Please design the back cover of a bench-height laboratory cabinet. Measure from the floor plate's top face and the cabinet's middle, with x to the right as seen from the front.

Two corner posts have M4 threads at x ±520, at heights 44, 284, 524 and 764 mm. The posts are flat out to x ±547, and the top plate starts at 811 mm. The cover may lap the plates by 4 mm.

It also carries:
- an 80 mm fan at x 165, height 56, with screws on a 71.5 mm square, blowing out;
- a mains inlet at x -420, height 56, with a body 28.6 x 33.6 mm and M3 screws 20 mm to each side;
- an M4 earth point near the inlet.

Warm air must also leave near the top. The cover comes off for service. 100 a year.

The cover has to close the back, carry the fan and inlet, and be safely earthed. A flat sheet does all that, so I laser-cut it from 1.5 mm DC01 and leave out folds. It measures 1,070 x 811 mm and stays on the posts' flats. Eight M4 screws hold it, and all are reached from behind.

The fan blows through nine slots of 60 x 5 mm at 8 mm pitch. They keep fingers out of the blades without a separate grille, and the fan's screws pass outside them. Fifteen slots of 120 x 5 mm, 700 to 748 mm up, let the warm air out. The inlet's opening is 29 x 34 mm, which leaves 0.2 mm a side.

The earth screw sits 60 mm from the inlet's centre, so its wire stays short. The panel is powder coated, and the patch under the earth terminal is masked to leave bare metal.

CAD program (CadQuery, mm):

```python
"""Rear panel."""

import cadquery as cq

SIDES = (-1, 1)
CLEAR = {2: 2.4, 2.5: 2.9, 3: 3.4, 4: 4.5, 5: 5.5, 6: 6.6, 8: 9, 10: 11}
PANEL_T = 1.5
BASE_Z = 810
BASE_T = 6
POST_TOP = 1627
FLOOR_Z = BASE_Z + BASE_T
POST_L = POST_TOP - FLOOR_Z
PANEL_SCREW_Z = (860, 1100, 1340, 1580)
REAR_SCREW_X = 520
BAY_Z = 872
INLET_X = -420
FAN_X = 165
PANEL_EARTH_X = -480


def grid(a, b, at=(0, 0)):
    """The corners of a rectangle a x b."""
    return [(at[0] + i * a / 2, at[1] + j * b / 2) for i in SIDES for j in SIDES]


def rounded(a, b, r, at):
    """A panel-thick plate a x b in x and z, centred on at, with rounded corners."""
    return (
        cq.Workplane("XZ", origin=(at[0], 0, at[1]))
        .rect(a, b)
        .extrude(-PANEL_T)
        .edges("|Y")
        .fillet(r)
    )


def make_rear_panel():
    z = BAY_Z - FLOOR_Z
    screws = [(s * REAR_SCREW_X, h - FLOOR_Z) for s in SIDES for h in PANEL_SCREW_Z]
    return (
        rounded(1070, POST_L, 4, (0, POST_L / 2))
        .cut(rounded(29, 34, 2, (INLET_X, z)))
        .copyWorkplane(cq.Workplane("XZ"))
        .pushPoints([(FAN_X, z + 8 * k) for k in range(-4, 5)])
        .slot2D(60, 5)
        .cutBlind(-PANEL_T)
        .pushPoints([(x, 700 + 12 * k) for x in (-300, 0, 300) for k in range(5)])
        .slot2D(120, 5)
        .cutBlind(-PANEL_T)
        .pushPoints(screws + grid(71.5, 71.5, (FAN_X, z)) + [(PANEL_EARTH_X, z)])
        .circle(CLEAR[4] / 2)
        .cutBlind(-PANEL_T)
        .pushPoints([(INLET_X + s * 20, z) for s in SIDES])
        .circle(CLEAR[3] / 2)
        .cutBlind(-PANEL_T)
    )


result = make_rear_panel()
```
